- Insulating core of a mains cord's swivel in a hair styler; it turns without end and takes a 60 N pull.
- Datum: the front edge of its contact ring; distances run toward the cord.
- Contact ring: 8 mm outside, 7 mm bore, 0 to 10.5; its first 7 mm stay bare for a wiper.
- Contact pin: on the axis, 2.5 mm across (3 mm from 11.7 on, where a cup takes its core), −8.5 to 16.5; bare ahead of −3.
- Cord: 6.4 mm, from 23.5, with a 7.4 mm ferrule from 24.5 to 27.5. Two 2.3 mm cores run to the contacts, one of them 2.9 mm off the axis.
- Housing bores: 6.3 mm at −2.3 to −0.7; 10.4 mm at 9.7 to 11.8 and at 19 to 21.5. Between the last two is a pocket at least 15.2 mm across, whose rear wall takes the pull.
- A soft sleeve is moulded over it from 21.8 and must not slip off.
- 230 V, 4.4 A; at least 4 mm of surface between the contacts.
- 200,000 a year.

Contacts, cores and ferrule must end up fixed, with only the two contact tracks bare, so I mould the body round them after wiring. Flame-retardant glass-filled polyester insulates well and runs smoothly in the housing.

The main diameter is 10 mm. The off-axis core reaches 4.05 mm from the axis, so almost 1 mm of plastic still covers it.

A 6 mm nose, 3 mm long, turns in the front bore and separates the contacts. From the ring to the pin the surface path is 0.5 + 3 + 1.75 = 5.2 mm.

The pull enters at the ferrule and leaves by a flange 14 mm across and 1.9 mm thick, with 0.2 mm of play to the pocket's rear wall. The flange bears on 69 mm², so 60 N gives 0.9 MPa; shear at its root is about 1 MPa.

Near the rear end a bead 0.6 mm high keys the soft sleeve. The mould parts along the axis.

The model, in FreeCAD:

```python
"""Swivel body. Moulded round the wired contacts and the cord's ferrule, which takes the pull."""

import FreeCAD as App
import Part
from FreeCAD import Vector

END_Z = 362
CORD_SLEEVE_Z = END_Z + 0.3
CORD_SLEEVE_L, CORD_END_Z, CORD_D, CORE_D, FERRULE = 46, 364, 6.4, 2.3, (7.4, 3)
SWIVEL_Z, SWIVEL_R, CONTACT_D, CONTACT_L, CONTACT_WALL = 340.5, 5, 8, 10.5, 0.5
CONTACT_TRACK = 7  # length from the contact ring's front edge
SWIVEL_NOSE, SWIVEL_NOSE_R, SWIVEL_L, SWIVEL_BEAD = 3, 3, 31.5, 0.6
SWIVEL_FLANGE, SWIVEL_FLANGE_R, SWIVEL_FLANGE_T = 16.9, 7, 1.9
PIN_TIP, PIN_D, PIN_END, PIN_CUP = 8.5, 2.5, 16.5, (3, 1.5, 4)  # the cup's outside, bore and depth
CORES = {
    "brown": [(2.9, CONTACT_L), (2.9, PIN_END + 1), (1.2, CORD_END_Z - SWIVEL_Z)],
    "blue": [(0, PIN_END), (0, PIN_END + 1), (-1.2, CORD_END_Z - SWIVEL_Z)],
}  # y, z


def turned(*points):
    """A solid of revolution about z through the points (r, z)."""
    outline = Part.makePolygon([Vector(r, 0, z) for r, z in points + points[:1]])
    return Part.Face(outline).revolve(Vector(0, 0, 0), Vector(0, 0, 1), 360)


def core(*points):
    """The same, filled to the axis."""
    return turned((0, points[0][1]), *points, (0, points[-1][1]))


def wired_contacts():
    """The cord with one core crimped in the pin's cup and the other soldered to the ring; the holes that take the wires are left out."""
    contacts = (
        core(*pin_profile())
        .fuse(make_contact_ring())
        .fuse(make_cord_end().translated(Vector(0, 0, -SWIVEL_Z)))
    )
    for path in CORES.values():
        sections = [
            Part.Wire(Part.makeCircle(CORE_D / 2, Vector(0, y, z), Vector(0, 0, 1)))
            for y, z in path
        ]
        contacts = contacts.fuse(Part.makeLoft(sections, True, True))
    return contacts


def swivel_blank():
    behind, bead = SWIVEL_FLANGE + SWIVEL_FLANGE_T, SWIVEL_R + SWIVEL_BEAD
    return core(
        (SWIVEL_NOSE_R, -SWIVEL_NOSE),
        (SWIVEL_NOSE_R, 0),
        (CONTACT_D / 2, 0),
        (CONTACT_D / 2, CONTACT_TRACK),
        (SWIVEL_R, CONTACT_TRACK),
        (SWIVEL_R, SWIVEL_FLANGE),
        (SWIVEL_FLANGE_R, SWIVEL_FLANGE),
        (SWIVEL_FLANGE_R, behind),
        (SWIVEL_R, behind),
        (SWIVEL_R, SWIVEL_L - 2.2),
        (bead, SWIVEL_L - 2),
        (bead, SWIVEL_L - 0.2),
        (SWIVEL_R, SWIVEL_L),
    )


def pin_profile():
    r, (d, _, deep) = PIN_D / 2, PIN_CUP
    return [
        (r - 0.3, -PIN_TIP),
        (r, 0.5 - PIN_TIP),
        (r, PIN_END - deep - 1.3),
        (d / 2, PIN_END - deep - 0.8),
        (d / 2, PIN_END),
    ]


def make_contact_ring():
    r = CONTACT_D / 2
    return Part.makeCylinder(r, CONTACT_L).cut(Part.makeCylinder(r - CONTACT_WALL, CONTACT_L))


def make_cord_end():
    r, (d, long), z = CORD_D / 2, FERRULE, CORD_END_Z + 1
    return core(
        (r, CORD_END_Z),
        (r, z),
        (d / 2, z),
        (d / 2, z + long),
        (r, z + long),
        (r, CORD_SLEEVE_Z + CORD_SLEEVE_L + 6),
    )


result = swivel_blank().cut(wired_contacts()).removeSplitter()
Part.show(result)
```
